This encloses the motors on a cleanroom robot's outer arm. Datum: elbow axis at the arm's rim, z up, tool shaft at x −275.

- Rim: radius 59.7 about x −280, half width 65.7 at x −90, radius 57.7 about x −2. M4 at x −222, y ±49.5 and x 10, y ±46.5, in 6 mm sleeves. Foam gap 1 mm.
- Motors, 60 mm square, at x 0, −67 and −133, up to z 65, 94 and 85.
- Connector panel, 60 mm wide, top z 125, to x 30. From x −90 it slopes 17.7° down towards the tool, with M3 threads 68 mm down the slope, y ±22. Its fittings fill x −127 to 21, y ±23, and stay on when the cover lifts. Above them a conduit's elbow swivels about x −2 and reaches 44 mm out.
- Bellows cuff, 50 mm, round the tool shaft, z 93 to 106; a 37 mm collar, whose screw head reaches 20 mm from the axis, moves inside.
- Light suction; wiped. 400 a year.

The shape has curved flanks, a sloping roof and a true round seat for the bellows. Bent sheet cannot follow it, and a vacuum-formed sheet would thin at the deep sides. It is moulded in ABS in one pull, with 3 mm walls (2.4 mm behind the M4 screws), 1° of draft (0.6° on the bellows' seat) and 1.5 mm inside corners.

The roof lies level at z 130 from the elbow to x −91, and from there falls at the panel's 17.7° towards the tool, 5 mm above the panel. That leaves room for a foam strip between them. A window of 168 × 48 mm clears all fittings, and the conduit's elbow too once that is turned towards the tool. With the bellows and their 54 mm top ring off the shaft, the cover then lifts off over them, along the conduit. The window opens along the pull, so the tool's steel shuts flat on the core.

The turret is 50 mm across for the cuff and 44 mm inside, which leaves 3.5 mm round the collar and 2 mm at its screw head. The four M4 screws sit in recesses open to the side, on 3 mm ears with 6.4 mm holes for the sleeves. The two front holes lean with the slope, across the pull, and are drilled in a jig.

CAD program (FreeCAD, mm):

```python
"""Cover, from the elbow axis at the arm's underside, 70 mm below the rim that is the brief's datum."""

import FreeCAD as App
import Part
from FreeCAD import Vector
from math import atan2, cos, degrees, radians, sin, sqrt, tan


def polar(r, angle):
    return r * cos(radians(angle)), r * sin(radians(angle))


def both_sides(*places):
    return [(x, side * y) for x, y in places for side in (-1, 1)]


CLEAR = {3: 3.4, 4: 4.5, 5: 5.5, 6: 6.6, 10: 11}
GASKET_GAP = 1
LINK_2 = 275
QUILL_X = -LINK_2  # the tool shaft, from the elbow axis
OUTER_H = 70
NOSE_X, NOSE_R, WAIST_X, SWELL_X, SWELL_HALF, TAIL_X, TAIL_R = -280, 62, -215, -90, 68, -2, 60
COVER_HOLES = both_sides((-222, 49.5), (10, 46.5))
COVER_Z, COVER_INSET, COVER_WALL, COVER_DRAFT = OUTER_H + GASKET_GAP, 6.5, 3, 1
COVER_FILLET = COVER_WALL / 2  # in its inside corners
ROOF_Z, KNEE_X, ROOF_SLOPE, ROOF_EDGE = 200, -91, 17.7, 4
ROOF_ROWS = [(-345, 46, 42), (-280, 38, 44), (-215, 35, 54), (-155, 35, 57), (KNEE_X, 35.5, 59)]  # x, half width of the top, slope of the flank
FLANK, FLANK_HOLLOW = 62, 1.5
BROW_X, BROW_SLOPE = -323, 43
TURRET_D, TURRET_Z, TURRET_TOP, TURRET_FOOT, TURRET_TAPER, TURRET_BLEND = 50, 163, 176, 118, 16, 4
RECESS_R, COVER_EAR_T = 7, 3
SLEEVE_HOLE = 6.4
USER_R = 6
USER_GAP = 2
USER_DROP = COVER_WALL + USER_GAP  # from the roof to the panel's face
WINDOW_DOWN = 57
WINDOW_REAR = 23
WINDOW_HALF = 24
FRONT_SCREWS = both_sides((-69, 22))
ROOF_PAD = (11, 8)  # under the front screws, they set the foam's squeeze


def line(a, b):
    return Part.LineSegment(a, b).toShape()


def arc(a, b, c):
    return Part.Arc(a, b, c).toShape()


def other(p):
    """The point on the other side of the cover."""
    return Vector(p.x, -p.y, p.z)


def outer_plan(inset, z):
    """Tangent arcs: the swell's radius follows from the tail, the waist's from the swell."""
    swell = ((TAIL_X - SWELL_X) ** 2 + SWELL_HALF ** 2 - TAIL_R ** 2) / (2 * (SWELL_HALF - TAIL_R))
    rise = SWELL_HALF - NOSE_R
    waist = ((SWELL_X - WAIST_X) ** 2 + rise ** 2) / (2 * rise) - swell
    hub, hollow, tail = Vector(SWELL_X, SWELL_HALF - swell, z), Vector(WAIST_X, NOSE_R + waist, z), Vector(TAIL_X, 0, z)
    turn, end = [hub + (p - hub).normalize() * (swell - inset) for p in (hollow, tail)]
    nose, start, widest = Vector(NOSE_X, NOSE_R - inset, z), Vector(WAIST_X, NOSE_R - inset, z), Vector(SWELL_X, SWELL_HALF - inset, z)
    middle = hollow + ((start - hollow) + (turn - hollow)).normalize() * (waist + inset)
    return Part.Wire([
        arc(nose, Vector(NOSE_X - NOSE_R + inset, 0, z), other(nose)),
        line(other(nose), other(start)),
        arc(other(start), other(middle), other(turn)),
        arc(other(turn), other(widest), other(end)),
        arc(other(end), Vector(TAIL_X + TAIL_R - inset, 0, z), end),
        arc(end, widest, turn),
        arc(turn, middle, start),
        line(start, nose),
    ])


SLOPE = App.Placement(Vector(KNEE_X, 0, ROOF_Z), App.Rotation(Vector(0, 1, 0), -ROOF_SLOPE))
SLOPE_UP = SLOPE.Rotation.multVec(Vector(0, 0, 1))


def roof_height(x):
    return ROOF_Z + min(x - KNEE_X, 0) * tan(radians(ROOF_SLOPE))


def roof_section(x, top, half, slope, wall):
    """A flat top, a rounded edge and a hollow flank that runs out past the side wall."""
    down = Vector(0, cos(radians(slope)), -sin(radians(slope)))
    out = Vector(0, sin(radians(slope)), cos(radians(slope)))
    edge = Vector(x, half - wall * tan(radians(slope / 2)), top)
    foot = edge + down * FLANK
    flank_r = ((FLANK / 2) ** 2 + FLANK_HOLLOW ** 2) / (2 * FLANK_HOLLOW)
    hollow = (edge + foot) * 0.5 + out * (flank_r - FLANK_HOLLOW)

    # the rounded edge touches the top at crown and the flank at start
    r = ROOF_EDGE + COVER_WALL - wall
    center = Vector(x, hollow.y - sqrt((flank_r + r) ** 2 - (hollow.z - top + r) ** 2), top - r)
    toward = (hollow - center).normalize()
    crown, start = center + Vector(0, 0, r), center + toward * r
    bend = center + (toward + Vector(0, 0, 1)).normalize() * r
    middle = hollow + ((start - hollow) + (foot - hollow)).normalize() * flank_r

    skirt, base = Vector(x, foot.y + 10, foot.z), Vector(x, foot.y + 10, 0)
    return Part.Wire([
        line(other(crown), crown),
        arc(crown, bend, start),
        arc(start, middle, foot),
        line(foot, skirt),
        line(skirt, base),
        line(base, other(base)),
        line(other(base), other(skirt)),
        line(other(skirt), other(foot)),
        arc(other(foot), other(middle), other(start)),
        arc(other(start), other(bend), other(crown)),
    ])


def recess_plan(x, y, z, wall=0):
    """The recess of the screw at x, y, at height z; with wall, its back."""
    way = 90 * y / abs(y) if x < TAIL_X else degrees(atan2(y, x - TAIL_X))
    r = RECESS_R + 1.5 + wall * 0.8 - (ROOF_Z + 1 - z) * tan(radians(COVER_DRAFT))
    along, across = Vector(*polar(1, way), 0), Vector(*polar(1, way + 90), 0)
    near = Vector(x, y, z)
    far = near + along * (2 * RECESS_R)
    return Part.Wire([
        line(near - across * r, far - across * r),
        arc(far - across * r, far + along * r, far + across * r),
        line(far + across * r, near + across * r),
        arc(near + across * r, near - along * r, near - across * r),
    ])


def corners(part, angle=20):
    """The edges at which its faces meet at more than this angle."""
    found = []
    for edge in part.Edges:
        middle = edge.valueAt((edge.FirstParameter + edge.LastParameter) / 2)
        normals = [face.normalAt(*face.Surface.parameter(middle)) for face in part.ancestorsOfType(edge, Part.Face)]
        if degrees(normals[0].getAngle(normals[-1])) > angle:
            found.append(edge)
    return found


def cover_body(wall=0):
    """The cover's outside, or with wall the room under it."""
    sections = [roof_section(x, roof_height(x) - wall, half, slope, wall) for x, half, slope in ROOF_ROWS]
    roof = Part.makeLoft(sections, True, False, False, 8)
    roof = roof.fuse(Part.Face(sections[-1]).extrude(Vector(-2 * KNEE_X, 0, 0)))
    brow = Vector(BROW_X, -2 * SWELL_HALF, roof_height(BROW_X) - wall / cos(radians(BROW_SLOPE)))
    u, v = polar(40, BROW_SLOPE)
    run = Vector(u, 0, v)
    above = Part.makePolygon([brow - run, brow + run, brow + Vector(-40, 0, 40), brow - run])
    roof = roof.cut(Part.Face(above).extrude(Vector(0, 4 * SWELL_HALF, 0)))

    inset = COVER_INSET + wall
    height = ROOF_Z + 1 - COVER_Z
    body = Part.makeLoft([
        outer_plan(inset, COVER_Z),
        outer_plan(inset + height * tan(radians(COVER_DRAFT)), ROOF_Z + 1),
    ], True, True)
    body = body.common(roof)

    neck = TURRET_D / 2 - wall
    foot = neck + (TURRET_Z - TURRET_FOOT) * tan(radians(TURRET_TAPER))
    body = body.fuse([
        Part.makeCone(foot, neck + 0.07, TURRET_Z - TURRET_FOOT, Vector(QUILL_X, 0, TURRET_FOOT)),
        Part.makeCone(neck + 0.07, neck - 0.07, TURRET_TOP - TURRET_Z, Vector(QUILL_X, 0, TURRET_Z)),
    ]).removeSplitter()
    # the curve, in one or more pieces, where the turret meets the roof
    blend = [
        e for e in body.Edges
        if not isinstance(e.Curve, (Part.Line, Part.Circle))
        and Vector(e.CenterOfMass.x - QUILL_X, e.CenterOfMass.y, 0).Length < foot
    ]
    body = body.makeFillet(TURRET_BLEND + wall, blend)

    for x, y in COVER_HOLES:
        if wall:
            levels = (COVER_Z, (COVER_Z + ROOF_Z + 1) / 2, ROOF_Z + 1)
            recess = Part.makeLoft([recess_plan(x, y, z, wall) for z in levels], True, False, False, 8)
        else:
            recess = Part.makeLoft([recess_plan(x, y, z) for z in (COVER_Z + COVER_EAR_T, ROOF_Z + 1)], True, True)
        body = body.cut(recess)

    if wall:
        body = body.makeFillet(COVER_FILLET, [e for e in corners(body) if e.BoundBox.ZMin < COVER_Z + 1 < e.CenterOfMass.z])
        body = body.makeFillet(COVER_FILLET, [e for e in corners(body) if e.CenterOfMass.z > COVER_Z + 1 and not e.isClosed()])
        for u, v in FRONT_SCREWS:
            at = SLOPE.multVec(Vector(u, v, -USER_DROP))
            body = body.cut(Part.makeCone(ROOF_PAD[1] / 2, ROOF_PAD[0] / 2 + 0.5, USER_GAP + 0.5, at, SLOPE_UP))
    return body


def cover_window():
    front = SLOPE.multVec(Vector(-WINDOW_DOWN, 0, 0)).x
    bottom = roof_height(KNEE_X - WINDOW_DOWN) - 2 * COVER_WALL
    window = Part.makeBox(WINDOW_REAR - front, 2 * WINDOW_HALF, ROOF_Z + 1 - bottom, Vector(front, -WINDOW_HALF, bottom))
    return window.makeFillet(USER_R, [e for e in window.Edges if e.BoundBox.ZLength > 1])


def cover_openings():
    sleeves = [Part.makeCylinder(SLEEVE_HOLE / 2, COVER_EAR_T, Vector(x, y, COVER_Z)) for x, y in COVER_HOLES]
    return [cover_window()] + sleeves


def roof_holes():
    return [
        Part.makeCylinder(CLEAR[3] / 2, USER_DROP + 0.2, SLOPE.multVec(Vector(u, v, 0.1)), SLOPE_UP * -1)
        for u, v in FRONT_SCREWS
    ]


cover = cover_body()
cover = cover.cut(cover_body(COVER_WALL))
for opening in cover_openings() + roof_holes():
    cover = cover.cut(opening)

result = cover
Part.show(result)
```
